- Job: the driven lever at the root of a gripper finger. It turns on the gripper's body, carries a toothed sector on its inner side and the finger's outer link on its outer side.
- Datum: its pivot; x points outward, y toward the fingertip.
- Pivot pin and link pin: 5 mm, in plain bushes 6 mm outside. The link's pin is at (31.5, −4).
- It turns in a greased slot 10.4 mm wide. The body's sill lies at y = −7.5, and the gap there should be small.
- Sector: bronze, pitch radius 24.5 mm, 10 mm wide at the teeth, halved to 5 mm between radii 10 and 19 mm. Two 4 mm dowels at radius 14.5 mm, 141° and 175° from x.
- Drive: a worm meshes with the sector at (−24.5, 0). It turns the lever by 46° from fully open, where all these places are given, to closed.
- Open stop: a fixed face on the 120° line.
- Link: fork 11.2 mm wide. Its crossbar's underside lies at y = 4 from x = 18 outward and must rest on the lever. It folds outward by 24°, then must stop.
- Link spring: 5 mm across, foot at (37.5, 0.5).
- Load: 13.6 N m. 4,000 a year.

A flat lever does all of this, so it is milled from 10 mm flat bar, with 0.2 mm of play on each side in the slot. On the inner side half the thickness is cut away, and the halved sector lies in that step. Bronze is thus used only where teeth rub. The teeth push 12 mm beyond the dowels, so one dowel bears about 1.1 kN, or 55 MPa.

The hub's underside reaches 7.3 mm from the pivot at its farthest. It passes the sill with 0.6 mm to spare when open and 0.2 mm when closed, which keeps the grease in. That leaves little for scatter, so hub and sill must each be held within 0.05 mm of their distance from the pivot. Its tail ends in a straight edge on the 120° line and meets the stop flat.

The arm's upper edge has two levels. A land at y = 4 carries the link's crossbar while the finger pinches. Farther out, a flat at y = 0.5 seats the spring, and its end at x = 41 meets the crossbar after 24°.

At the hub, beside the bush hole, the lever bears about 70 MPa, far below what 7075-T6 stands.

The model, in FreeCAD:

```python
"""Right knuckle, the driven lever, drawn fully open. The origin lies on the gripper's axis, not on the lever's pivot:
the pivot is at (30.5, 68), so take that off to get the brief's places. z = 0 is the middle of the lever's thickness."""

import math
import FreeCAD as App
import Part
from FreeCAD import Vector

sin = lambda degrees: math.sin(math.radians(degrees))
cos = lambda degrees: math.cos(math.radians(degrees))
polar = lambda r, degrees: (r * cos(degrees), r * sin(degrees))
swung = lambda at, turn, about=(0, 0): (about[0] + at[0] * cos(turn) - at[1] * sin(turn), about[1] + at[0] * sin(turn) + at[1] * cos(turn))
DOWEL_FIT = 0.02  # seats of m6 dowels are reamed this much under size
KNUCKLE_PIVOT = (30.5, 68)
WRAP_PIVOT = (62, 64)
TONGUE = 10
PIVOT_BUSH = 6
KNUCKLE_HUB_R = 7
OUTER_LINK_WEB = (72, 101)
WRAP_SPRING_AT = (68, 68.5)
KNUCKLE_ARM = [(36, 61.2), (71.5, 58.5, 6), (71.5, WRAP_SPRING_AT[1]), (58, WRAP_SPRING_AT[1], 3.5), (53, OUTER_LINK_WEB[0]), (48, OUTER_LINK_WEB[0], 10)]
MODULE = 1
SECTOR_TEETH = 49
SECTOR_BORE_R, SECTOR_LAP_R, LAP_PLAY, SECTOR_DOWEL = 10, 19, 0.2, 4  # a half lap joins sector and knuckle
SECTOR_DOWELS = [polar(14.5, a) for a in (16, 50)]
SECTOR_ABOVE = {"right": 7.5, "left": 8}  # pitches above the mesh when open: the worm has one start, so the two sides differ by half
TAIL_FROM, TAIL_STOP = -10, 60  # the knuckle's tail, in degrees above the mesh


def outline(points):
    """Edges in XY from the first corner (u, v) to the last. A third number rounds that corner."""
    corners = []
    for before, (u, v, *size), after in zip(points[-1:] + points[:-1], points, points[1:] + points[:1]):
        p = Vector(u, v, 0)
        if not size:
            corners.append([p])
        else:
            a = (Vector(before[0], before[1], 0) - p).normalize()
            b = (Vector(after[0], after[1], 0) - p).normalize()
            half = a.getAngle(b) / 2
            leg = size[0] / math.tan(half)
            corners.append([p + a * leg, p + (a + b).normalize() * (size[0] * (1 / math.sin(half) - 1)), p + b * leg])
    edges = []
    for here, there in zip(corners, corners[1:]):
        if len(here) > 1:
            edges.append(Part.Arc(*here).toShape())
        if (there[0] - here[-1]).Length > 1e-6:
            edges.append(Part.LineSegment(here[-1], there[0]).toShape())
    return edges


SECTOR_R, SECTOR_STEP = MODULE * SECTOR_TEETH / 2, 360 / SECTOR_TEETH
sector_seat = lambda side: App.Placement(Vector(*KNUCKLE_PIVOT, 0), App.Rotation(Vector(0, 0, 1), 180 - SECTOR_ABOVE[side] * SECTOR_STEP))


def knuckle_corners():
    """From the end of the tail's stop edge round hub and arm to the tail's lower corner."""
    about, tail, (x, z) = lambda r, angle: swung((r, 0), 180 - angle, KNUCKLE_PIVOT), SECTOR_LAP_R - 3 * LAP_PLAY, KNUCKLE_PIVOT
    return [about(tail, TAIL_STOP), (*about(KNUCKLE_HUB_R - 0.8, TAIL_STOP), 3.5), (x + 1, z + KNUCKLE_HUB_R - 1.5, 6), *KNUCKLE_ARM[::-1],
            (x - 4, z - KNUCKLE_HUB_R, 6), (*about(KNUCKLE_HUB_R + 1, TAIL_FROM), 3.5), about(tail, TAIL_FROM)]


def knuckle_outline():
    corners = knuckle_corners()
    tail = math.dist(corners[0], KNUCKLE_PIVOT)
    middle = swung((tail, 0), 180 - (TAIL_FROM + TAIL_STOP) / 2, KNUCKLE_PIVOT)
    end = Part.Arc(Vector(*corners[-1], 0), Vector(*middle, 0), Vector(*corners[0], 0)).toShape()
    return Part.Face(Part.Wire(outline(corners) + [end]))


side = "right"
x, y = KNUCKLE_PIVOT

knuckle = knuckle_outline()
knuckle.translate(Vector(0, 0, -TONGUE / 2))
knuckle = knuckle.extrude(Vector(0, 0, TONGUE))

lap = Part.makeBox(SECTOR_R, 2 * SECTOR_R, TONGUE, Vector(x - SECTOR_R, y - SECTOR_R, -TONGUE))
lap = lap.cut(Part.makeCylinder(SECTOR_BORE_R - LAP_PLAY, TONGUE, Vector(x, y, -TONGUE)))
knuckle = knuckle.cut(lap)

for at in (KNUCKLE_PIVOT, WRAP_PIVOT):
    knuckle = knuckle.cut(Part.makeCylinder(PIVOT_BUSH / 2, 2 * TONGUE, Vector(*at, -TONGUE)))
for at in SECTOR_DOWELS:
    place = sector_seat(side).multVec(Vector(*at, -TONGUE))
    knuckle = knuckle.cut(Part.makeCylinder((SECTOR_DOWEL - DOWEL_FIT) / 2, 2 * TONGUE, place))

result = knuckle.removeSplitter()
Part.show(result)
```
